- Job: closes the lower front edge of a benchtop laboratory cabinet, and is the face against which its door shuts.
- Datum: the front face and underside of an aluminium base beam, 40 mm deep, at the cabinet's middle.
- Beam: tapped M4 from below at 140 mm to each side, 20 mm behind its front face.
- Feet: 48 mm across, with M8 studs that screw into the beam 365 mm to each side and 8 mm behind its front face. They clamp what lies between.
- Door: two rubber buffers, 8 mm across, stop on a plane 58 mm ahead of the beam. They sit 340 mm to each side and 39.5 mm above its underside, and press with about 10 N together.
- Behind that plane, 56.5 mm ahead of the beam, stands a sealing strip whose top is 46 mm above the underside.
- Side covers: 792 mm apart.
- Hands and forearms pass over it; it is wiped with 70% ethanol.
- 200 a year.

The sill has to reach forward from under the beam and then stand up as a stop for the door. One sheet does both.

Only 1.5 mm lies between the buffers' plane and the sealing strip, so the sheet is 1.5 mm thick. I choose DC01 steel, about three times as stiff as aluminium at that thickness. It is laser-cut, bent in small steps on a press brake and powder coated against wiping.

The lower edge is bent to an outside radius of 28 mm, which is kind to arms and easy to wipe. It leaves the bottom flat until 30 mm ahead of the beam, and the feet reach only 16 mm, so they clamp on flat metal.

The upright ends 44.5 mm above the beam's underside. That covers the whole buffer, whose top is at 43.5 mm, and stays below the sealing strip. Hands and forearms pass just here, and the strip stands only 1.5 mm above the top, too little to keep them off square laser-cut edges. So both edges are rounded to 0.5 mm before the sheet is coated. The front face stays flat up to 44 mm, still 0.5 mm above the buffers. The bottom leg runs back under the full beam, with 4.5 mm holes for the screws and 9 mm holes for the studs. The length of 791 mm leaves 0.5 mm at each side cover.

The part in build123d (millimetres):

```python
"""Sill. The origin is at the cabinet's middle, on the bench; y runs to the back and z up.
The beam's front face is at y = -288 and its underside at z = 41.5."""

import itertools
from build123d import *

SKIN_X, SKIN_Y, SKIN_R, SHEET = 395.5, 346, 28, 1.5
FLOOR_Z = 40
SILL_Z = 86
ROOF_Z = 774.5
ROOF_T = 3
FOOT_X, FOOT_Y = 365, 280
FRAME_X, SIDE_T = 423, 5
BEAM_W, BEAM_H, BASE_Y, BEAM_TOP, RAIL_SEAT = 40, 30, 268, 683, 1
FRONT_BEAM, REAR_BEAM = (SHEET - SKIN_Y, SHEET - SKIN_Y + BEAM_W, BEAM_TOP - BEAM_H, BEAM_TOP), (262, 282, BEAM_TOP - 60, BEAM_TOP)
RAIL_Z = BEAM_TOP - RAIL_SEAT
SHIM = 0.8
CLEAT = 40
CLEAT_T = 4
CLEAT_Z = 430
INNER_Y = SKIN_Y - SHEET
BASE_TOP = FLOOR_Z + SHEET + BEAM_H
WALL_Y, DECK_T = 264, 6
WALL_BACK, DECK_Z = WALL_Y + SHEET, BASE_TOP + DECK_T
FAN_X = -200
UNIT_Z = 135
FILTER_T = 4
SUPPLY_X, SUPPLY_Z = 240, 340
BOARD_T, STANDOFF, BOARD_EDGE = 1.6, 8, 5
MAIN_BOARD = (140, 72)
MAIN_BOARD_Y = 307
DOOR_Y = (-364, -348)
GLASS_Y = (-363, -358)
HANDLE_Y = -384
HANDLE_Z = 132
POST_X = 248
POST_Y, WASHER_T = HANDLE_Y + 3, 1
PIVOT_Y, PIVOT_Z, ARM_X, ARM_T, STRAP_W = -330, 632, 382.5, 10, 18
NEST_FLOOR = 4
COLUMN, ROW, LEFT_COLUMN, FRONT_ROW = 140, 111, -212, -161
HEAD_X, HEAD_Y = 12, FRONT_ROW
X_RANGE, Y_RANGE = (-310, 286), (-29, 271)
X_RAIL_Y, X_RAIL_L, Y_RAIL_L, X_BLOCK, Y_BLOCKS = (-314, 272), 740, 440, 37, (-25, 35)
SHOE_Z = 698
SHOE_T = 6
BRIDGE_Z = SHOE_Z + SHOE_T
BRIDGE_TOP = BRIDGE_Z - RAIL_SEAT + BEAM_H
BRIDGE_MID = BRIDGE_Z + BEAM_H / 2
X_MID = HEAD_X + sum(X_RANGE) / 2
BELT_BACK = 6.75
BELT_OUT = 17.5
BRACKET_T = 4
X_MOTOR, X_IDLER, Y_MOTOR, Y_IDLER = -390, 390, 205, -260
YOKE_V, YOKE_TOP = (-45, -15), 741
X_BELT_Z, Y_BELT_Z = BRIDGE_TOP + BELT_BACK, YOKE_TOP + BELT_BACK
X_BELT_Y, Y_BELT_U = REAR_BEAM[1] + BRACKET_T - BELT_OUT, BELT_OUT - BRACKET_T - BEAM_W / 2
LOCK_Y = -327
CHAIN_H = 15
CHAIN_R = 28
CHAIN_FLOOR = 2.5
CHAIN_HOLES = 8
TRAY_HOLES = 14
CHAIN_RISE = 2 * CHAIN_R + CHAIN_H
X_CHAIN_Y, X_CHAIN_Z, Y_CHAIN_U, Y_CHAIN_Y, Y_CHAIN_Z, MAST_V = 312, 626, 38, -70, 692.5, -30
HEAD_U = 106
PLATE_V, PLATE_T, TOP_Z, TOP_T = 60, 8, 678, 10
PIPETTE_U, PIPETTE_Z, PIPETTE_RANGE = -36, 254, (-105, 95)
GRIPPER_U, GRIPPER_Z, GRIPPER_RANGE = 76, 262, (-94, 66)
Z_RAIL_U = 36
Z_RAIL_Z = 465
Z_RAIL_L = 245
SLIDE_V = (39, 47)
SLIDE_TOP = 97
SCREW_U = 82
SCREW_V = 36
LOOP_U = 59
SADDLE_EAR = 10
HEAD_BOARD, HEAD_BOARD_Z, HOLDER_V = (140, 84), 622, -8
Z_HOME = Z_RAIL_Z + 100
PIPETTE_BLOCK, GRIPPER_BLOCK = Z_HOME - PIPETTE_RANGE[1], Z_HOME - GRIPPER_RANGE[1]
MOTOR_HOLES = (-15.5, 15.5)
BLOCK_H = 52
SEAL_T = 4
BAR_Z = 82
BAR_H = 26
SHELF_T = 6
STROKE = 25
DRIVE_U = 16
GUIDE_V = (-30, 30)
NUT_HOLES = 19
SHELF_Z = BAR_Z + BAR_H + STROKE
FINGER_T = 3
BODY_T = 6
JAW_Z = -10
JAW_BLOCK = 39.5
JAW_RAIL = 34
RACK_U = 17
RACK_H = 8
LUG_V = 46
X, Y, Z = Vector(1, 0, 0), Vector(0, 1, 0), Vector(0, 0, 1)
CUT = Mode.SUBTRACT


def grid(*axes):
    """Every combination of the given x, y and z values."""
    return list(itertools.product(*[a if hasattr(a, "__iter__") else [a] for a in axes]))


def row(count, pitch, middle=0):
    return [middle + pitch * (k - (count - 1) / 2) for k in range(count)]


def facing(points, way, x_dir=None):
    """Places at these points, with their z along way."""
    return [Plane(p, x_dir=x_dir or (Y if way.X else X), z_dir=way).location for p in points]


class Rail:
    """A miniature ball rail and its carriage."""

    def __init__(self, w, h, pitch, sink, top, gap, block_w, block_l, along, across, deep):
        self.w, self.h, self.pitch, self.sink, self.top, self.gap = w, h, pitch, sink, top, gap
        self.block_w, self.block_l, self.along, self.across, self.deep = block_w, block_l, along, across, deep

    def holes(self, length, middle=0):
        return row(int((length - 10) // self.pitch) + 1, self.pitch, middle)


RAIL15 = Rail(15, 10, 40, 4.5, 16, 4, 32, 58.8, 25, 25, 4)
RAIL12 = Rail(12, 8, 25, 4.5, 13, 3, 27, 45.4, 20, 20, 3.5)
RAIL9 = Rail(9, 6.5, 20, 3.5, 10, 2, 20, 28.9, 10, 15, 3)
HERE, TURNED = Location(), Rot(0, 0, 180)
BRIDGE, HEAD = Pos(HEAD_X, 0, 0), Pos(HEAD_X, HEAD_Y, 0)
PIPETTE, GRIPPER = HEAD * Pos(PIPETTE_U, 0, PIPETTE_Z), HEAD * Pos(GRIPPER_U, 0, GRIPPER_Z)
JAWS = [GRIPPER, GRIPPER * TURNED]
PIVOT = Pos(0, PIVOT_Y, PIVOT_Z)
CLEATS = [Pos(s * FRAME_X, y, z) * Rot(tilt, 0, 90 - 90 * s) for y, z, tilt in ((0, ROOF_Z, 0), (INNER_Y, CLEAT_Z, -90)) for s in (1, -1)]
NESTS = [Pos(LEFT_COLUMN + i * COLUMN, FRONT_ROW + k * ROW, DECK_Z) for k in range(3) for i in range(5)]
(FRONT_Y, FRONT_Z), (REAR_Y, REAR_Z) = [(sum(beam[:2]) / 2, sum(beam[2:]) / 2) for beam in (FRONT_BEAM, REAR_BEAM)]
SADDLES = {"holder": grid((-LOOP_U, LOOP_U), HOLDER_V, 543), "pipette": [(-LOOP_U, SLIDE_V[0], 410)], "gripper": [(LOOP_U, SLIDE_V[0], 450), (28, SLIDE_V[0], 362)]}
SKIN_SCREW_X = FRAME_X - CLEAT + 6
MAIN_POSTS = grid(row(2, MAIN_BOARD[0] - 2 * BOARD_EDGE), row(2, MAIN_BOARD[1] - 2 * BOARD_EDGE, MAIN_BOARD_Y), BASE_TOP)
HEAD_POSTS = grid(row(2, HEAD_BOARD[0] - 2 * BOARD_EDGE), HOLDER_V + SHEET, row(2, HEAD_BOARD[1] - 2 * BOARD_EDGE, HEAD_BOARD_Z))
Z_STOPS = [(side * (SCREW_U - 6), PLATE_V, z) for side, (low, high) in ((-1, PIPETTE_RANGE), (1, GRIPPER_RANGE))
           for z in row(2, high - low + PLATE_T + 7, Z_HOME + SLIDE_TOP + (PLATE_T - high + low) / 2)]


class Screws:
    """A set of screws: points lie on the face under the grip, way runs from head to tip, grip is what they clamp."""

    def __init__(self, standard, m, length, grip, way, points, frames=(HERE,), mirrored=False, washer=0):
        self.standard, self.m, self.length, self.grip, self.way = standard, m, length, grip, way
        self.points, self.frames, self.mirrored = points, frames, mirrored
        self.washer = washer  # captive; covers a wide hole, or keeps the tip off the floor of a bought unit's short thread

    def heads(self):
        return [Vector(p) - self.way * self.grip for p in self.points]

    def places(self):
        places = facing(self.heads(), -self.way)
        if self.mirrored:
            places += facing([(-p.X, p.Y, p.Z) for p in self.heads()], self.way)
        return [frame * place for frame in self.frames for place in places]

    def moved(self, frame):
        points = [(frame * Pos(p)).position for p in self.points]
        return Screws(self.standard, self.m, self.length, self.grip, self.way, points, self.frames, self.mirrored, self.washer)


CAP, BUTTON, SUNK = "ISO4762", "ISO7380", "ISO10642"
CLEARANCE = {3: 3.4, 4: 4.5, 5: 5.5, 6: 6.6}
SCREWS = {
    "Base screw": Screws(BUTTON, 5, 20, SIDE_T, -X, grid(FRAME_X, row(2, 20, -BASE_Y) + row(2, 20, BASE_Y), BASE_TOP - BEAM_H / 2), mirrored=True),
    "Beam screw": Screws(BUTTON, 5, 20, SIDE_T, -X, grid(FRAME_X, row(2, 16, FRONT_Y), FRONT_Z) + grid(FRAME_X, REAR_Y, row(2, 40, REAR_Z)), mirrored=True),
    "Cleat screw": Screws(BUTTON, 4, 10, CLEAT_T, X, grid(0, (-250, 250), -25), CLEATS),
    "Cover screw": Screws(BUTTON, 4, 12, SIDE_T, X, grid(FRAME_X + SIDE_T, (-317, 285), (230, 540)) + grid(FRAME_X + SIDE_T, (-200, 150), 700), mirrored=True, washer=0.8),
    "Roof screw": Screws(BUTTON, 4, 8, ROOF_T, -Z, grid((-SKIN_SCREW_X, SKIN_SCREW_X), row(5, 140), ROOF_Z)),
    "Back screw": Screws(BUTTON, 4, 6, SHEET, -Y, grid((-SKIN_SCREW_X, SKIN_SCREW_X), INNER_Y, row(5, 140, CLEAT_Z))),
    "Sill screw": Screws(BUTTON, 4, 10, SHEET, Z, grid((-140, 140), (-BASE_Y, BASE_Y), FLOOR_Z + SHEET)),
    "Deck screw": Screws(SUNK, 5, 16, DECK_T, -Z, grid(row(3, 300), (13 - BASE_Y, BASE_Y - 13), BASE_TOP)),
    "Nest screw": Screws(SUNK, 4, 10, NEST_FLOOR, -Z, grid((-45, 45), 0, 0), NESTS),
    "Wall foot screw": Screws(BUTTON, 4, 10, SHEET, -Z, grid((-330, -120, 120, 330), WALL_Y + 12, BASE_TOP)),
    "Wall head screw": Screws(BUTTON, 4, 10, SHEET + SHIM, Z, grid(row(3, 330), WALL_Y + 12, REAR_BEAM[2])),
    "Supply screw": Screws(BUTTON, 3, 4, SHEET, Y, grid(row(2, 77, SUPPLY_X), WALL_BACK, row(2, 117, SUPPLY_Z)), washer=0.5),
    "Fan screw": Screws(BUTTON, 4, 40, SHEET + FILTER_T, -Y, grid(row(2, 50, FAN_X), INNER_Y, row(2, 50, UNIT_Z))),
    "Main board screw": Screws(BUTTON, 3, 6, BOARD_T, -Z, [Vector(p) + Z * STANDOFF for p in MAIN_POSTS]),
    "Pivot screw": Screws(BUTTON, 6, 20, SIDE_T, -X, [(FRAME_X, 0, -22), (FRAME_X, 19, -9), (FRAME_X, 17, 11)], [PIVOT], True),
    "Door screw": Screws(CAP, 4, 25, STRAP_W, -Y, grid(row(2, 2 * ARM_X + ARM_T), DOOR_Y[1], (490, 560))),
    "Handle screw": Screws(BUTTON, 4, 30, GLASS_Y[1] + WASHER_T - POST_Y, -Y, grid((-POST_X, POST_X), POST_Y, HANDLE_Z)),
    "X rail screw": Screws(CAP, 3, 12, 5.5, -Z, grid(RAIL15.holes(X_RAIL_L, X_MID), X_RAIL_Y, RAIL_Z)),
    "X block screw": Screws(CAP, 3, 10, SHOE_T, -Z, grid(row(2, 25, -X_BLOCK) + row(2, 25, X_BLOCK), row(2, 25, X_RAIL_Y[0]) + row(2, 25, X_RAIL_Y[1]), SHOE_Z), [BRIDGE], washer=0.5),
    "Shoe screw": Screws(CAP, 4, 16, SHOE_T, Z, grid((-11, 11), (-291, -277, 228, 246), BRIDGE_Z), [BRIDGE]),
    "X bracket screw": Screws(CAP, 4, 12, BRACKET_T, -Y, grid(row(2, 24, X_MOTOR) + row(2, 24, X_IDLER), REAR_BEAM[1], 656)),
    "X tray screw": Screws(BUTTON, 4, 10, SHEET, -Y, grid(row(3, 150, -165), REAR_BEAM[1], 656)),
    "X chain screw": Screws(BUTTON, 3, 6, CHAIN_FLOOR + SHEET, -Z, grid(X_MID - 10, row(2, TRAY_HOLES, X_CHAIN_Y), X_CHAIN_Z - SHEET)),
    "X chain end screw": Screws(CAP, 3, 10, SHOE_T, -Z, grid(-10, row(2, CHAIN_HOLES, X_CHAIN_Y), SHOE_Z), [BRIDGE], washer=1),
    "X lock screw": Screws(CAP, 6, 55, 24, Z, [(HEAD_X, LOCK_Y, FRONT_BEAM[2])]),
    "X motor screw": Screws(CAP, 3, 8, BRACKET_T, Y, grid(row(2, 31, X_MOTOR), REAR_BEAM[1] + BRACKET_T, row(2, 31, X_BELT_Z))),
    "X clamp screw": Screws(CAP, 3, 10, 5, -Z, grid((-7, 7), row(2, 13, X_BELT_Y), BRIDGE_TOP), [BRIDGE]),
    "Y rail screw": Screws(CAP, 3, 12, 5.5, Z, grid(0, RAIL15.holes(Y_RAIL_L, HEAD_Y + sum(Y_RANGE + Y_BLOCKS) / 2), BRIDGE_Z), [BRIDGE]),
    "Y bracket screw": Screws(BUTTON, 4, 12, BRACKET_T, X, grid(-BEAM_W / 2, row(2, 26, Y_IDLER) + [115, 165], BRIDGE_MID), [BRIDGE]),
    "Y tray screw": Screws(BUTTON, 4, 10, SHEET, -X, grid(BEAM_W / 2, (-190, -60), BRIDGE_MID), [BRIDGE]),
    "Y chain screw": Screws(BUTTON, 3, 6, CHAIN_FLOOR + SHEET, -Z, grid(row(2, TRAY_HOLES, Y_CHAIN_U), Y_CHAIN_Y - 10, Y_CHAIN_Z - SHEET), [BRIDGE]),
    "Y chain end screw": Screws(BUTTON, 3, 5, 2, -Z, grid(row(2, CHAIN_HOLES, Y_CHAIN_U), MAST_V - 10, Y_CHAIN_Z + CHAIN_RISE + 1), [HEAD]),
    "Y lock screw": Screws(CAP, 6, 25, 11, X, [(-36, sum(YOKE_V) / 2, BRIDGE_MID)], [HEAD]),
    "Y motor screw": Screws(SUNK, 3, 8, BRACKET_T, -X, grid(-BEAM_W / 2 - BRACKET_T, row(2, 31, Y_MOTOR), row(2, 31, Y_BELT_Z)), [BRIDGE]),
    "Y clamp screw": Screws(CAP, 3, 10, 5, -Z, grid(row(2, 13, Y_BELT_U), row(2, 14, sum(YOKE_V) / 2), YOKE_TOP), [HEAD]),
    "Y block screw": Screws(CAP, 3, 14, TOP_T, Z, grid(row(2, 25), row(2, 25, Y_BLOCKS[0]) + row(2, 25, Y_BLOCKS[1]), TOP_Z + TOP_T), [HEAD], washer=0.5),
    "Yoke screw": Screws(CAP, 4, 20, TOP_T, Z, grid(-30, row(2, 16, sum(YOKE_V) / 2), TOP_Z + TOP_T), [HEAD]),
    "Mast screw": Screws(BUTTON, 4, 10, 2, -Z, grid(68, (-48, -36), TOP_Z + TOP_T), [HEAD]),
    "Head plate screw": Screws(CAP, 4, 20, TOP_T, -Z, grid((-95, -58, 58, 95), PLATE_V + PLATE_T / 2, TOP_Z), [HEAD]),
    "Head cover screw": Screws(BUTTON, 3, 8, SHEET, -X, grid(HEAD_U - SHEET, PLATE_V + PLATE_T / 2, (300, 630)) + [(HEAD_U - SHEET, -38, TOP_Z + 4)], [HEAD], True),
    "Holder screw": Screws(BUTTON, 4, 10, SHEET, Z, grid((-58, 58), 5, TOP_Z), [HEAD]),
    "Head board screw": Screws(BUTTON, 3, 6, BOARD_T, Y, [Vector(p) - Y * STANDOFF for p in HEAD_POSTS], [HEAD]),
    "Z rail screw": Screws(CAP, 3, 10, 3.5, Y, grid((-Z_RAIL_U, Z_RAIL_U), PLATE_V, RAIL12.holes(Z_RAIL_L, Z_RAIL_Z)), [HEAD]),
    "Z stop screw": Screws(CAP, 4, 8, 0, Y, Z_STOPS, [HEAD]),
    "Holder saddle screw": Screws(BUTTON, 3, 6, 2 + SHEET, Y, [(u, v + SHEET, z + SADDLE_EAR) for u, v, z in SADDLES["holder"]], [HEAD]),
    "Slide saddle screw": Screws(BUTTON, 3, 8, 2, Y, [(u, v, z + SADDLE_EAR) for u, v, z in SADDLES["pipette"] + SADDLES["gripper"]], [HEAD]),
    "Z motor screw": Screws(CAP, 3, 14, TOP_T, Z, grid(row(2, 31, -SCREW_U) + row(2, 31, SCREW_U), row(2, 31, SCREW_V), TOP_Z + TOP_T), [HEAD]),
    "Pipette block screw": Screws(CAP, 3, 12, PLATE_T, Y, grid(row(2, 20, -Z_RAIL_U), SLIDE_V[1], row(2, 20, PIPETTE_BLOCK)), [HEAD], washer=1),
    "Gripper block screw": Screws(CAP, 3, 12, PLATE_T, Y, grid(row(2, 20, Z_RAIL_U), SLIDE_V[1], row(2, 20, GRIPPER_BLOCK)), [HEAD], washer=1),
    "Pipette arm screw": Screws(BUTTON, 4, 16, PLATE_T, -Z, grid((-30, -56), sum(SLIDE_V) / 2, PIPETTE_BLOCK + SLIDE_TOP), [HEAD]),
    "Gripper arm screw": Screws(BUTTON, 4, 16, PLATE_T, -Z, grid((30, 56), sum(SLIDE_V) / 2, GRIPPER_BLOCK + SLIDE_TOP), [HEAD]),
    "Pipette nut screw": Screws(CAP, 3, 10, 3.5, Z, grid(row(2, 16, -SCREW_U), SCREW_V, PIPETTE_BLOCK + SLIDE_TOP), [HEAD]),
    "Gripper nut screw": Screws(CAP, 3, 10, 3.5, Z, grid(row(2, 16, SCREW_U), SCREW_V, GRIPPER_BLOCK + SLIDE_TOP), [HEAD]),
    "Pipette screw": Screws(BUTTON, 4, 16, PLATE_T, -Y, grid((-7, 7), SLIDE_V[0], (10, 30)), [PIPETTE]),
    "Seal screw": Screws(CAP, 3, 10, SEAL_T, -Z, grid(-7.5, row(3, 27), BLOCK_H), [PIPETTE]),
    "Post screw": Screws(CAP, 4, 12, SHELF_T, -Z, grid(DRIVE_U, GUIDE_V, SHELF_Z), [PIPETTE]),
    "Piston motor screw": Screws(SUNK, 3, 10, SHELF_T, Z, grid(row(2, 31, DRIVE_U), MOTOR_HOLES, SHELF_Z + SHELF_T), [PIPETTE]),
    "Piston nut screw": Screws(CAP, 3, 10, 3.5, Z, grid(DRIVE_U, row(2, NUT_HOLES), BAR_Z), [PIPETTE]),
    "Gripper screw": Screws(CAP, 4, 16, BODY_T, Z, grid((-48, -32), sum(SLIDE_V) / 2, BODY_T), [GRIPPER]),
    "Jaw motor screw": Screws(SUNK, 3, 10, BODY_T, Z, grid(MOTOR_HOLES, MOTOR_HOLES, BODY_T), [GRIPPER]),
    "Jaw rail screw": Screws(CAP, 3, 8, 3, Z, grid(0, row(2, RAIL9.pitch, JAW_RAIL), 0), JAWS),
    "Spring guide screw": Screws(BUTTON, 3, 25, 0, -Y, [(RACK_U, LUG_V + 5, JAW_Z + RACK_H / 2)], JAWS),
    "Finger screw": Screws(BUTTON, 3, 6, FINGER_T, Z, grid(row(2, RAIL9.across), row(2, RAIL9.along, JAW_BLOCK), JAW_Z), JAWS, washer=0.5),
    "Rack screw": Screws(BUTTON, 3, 8, FINGER_T, Z, grid(RACK_U, (13, 21), JAW_Z), JAWS),
}


def section(axis, at):
    return Plane.YZ.offset(at) if axis.X else Plane.XZ.offset(-at) if axis.Y else Plane.XY.offset(at)


def fold(axis, start, end, points, t=SHEET, r=None):
    """A bent sheet: points run along the middle of its thickness, r is the outside radius."""
    with BuildSketch(section(axis, start)) as profile:
        with BuildLine():
            FilletPolyline(points, radius=(r or 2 * t) - t / 2)
        trace(line_width=t)
    extrude(profile.sketch, end - start, dir=axis)


def rounds(points, way, d, length, mode=Mode.ADD):
    with Locations(facing(points, way)):
        Cylinder(d / 2, length, align=(Align.CENTER, Align.CENTER, Align.MIN), mode=mode)


def holes(points, way, d, depth):
    rounds(points, way, d, depth, CUT)


def sinks(points, way, d):
    with Locations(facing(points, way)):
        Cone(d / 2, 0, d / 2, align=(Align.CENTER, Align.CENTER, Align.MIN), mode=CUT)


def clear(*names, frame=HERE):
    for s in (SCREWS[name].moved(frame) for name in names):
        holes(s.heads(), s.way, CLEARANCE[s.m], s.grip)
        if s.standard == SUNK:
            sinks(s.heads(), s.way, 2.3 * s.m)


def skirt(side, top):
    """A rounded lower edge of the cabinet, under a base beam."""
    y, z = side * (SKIN_Y - SHEET / 2), FLOOR_Z + SHEET / 2
    fold(X, -SKIN_X, SKIN_X, [(y, top), (y, z), (side * (BASE_Y - BEAM_W / 2), z)], r=SKIN_R)
    holes(grid((-FOOT_X, FOOT_X), side * FOOT_Y, FLOOR_Z), Z, 9, SHEET)
    clear("Sill screw")


with BuildPart() as sill:
    skirt(-1, SILL_Z)
    fillet(sill.edges().filter_by(Axis.X).group_by(Axis.Z)[-1], 0.5)  # hands and forearms pass here; rounded before coating

result = sill.part
```
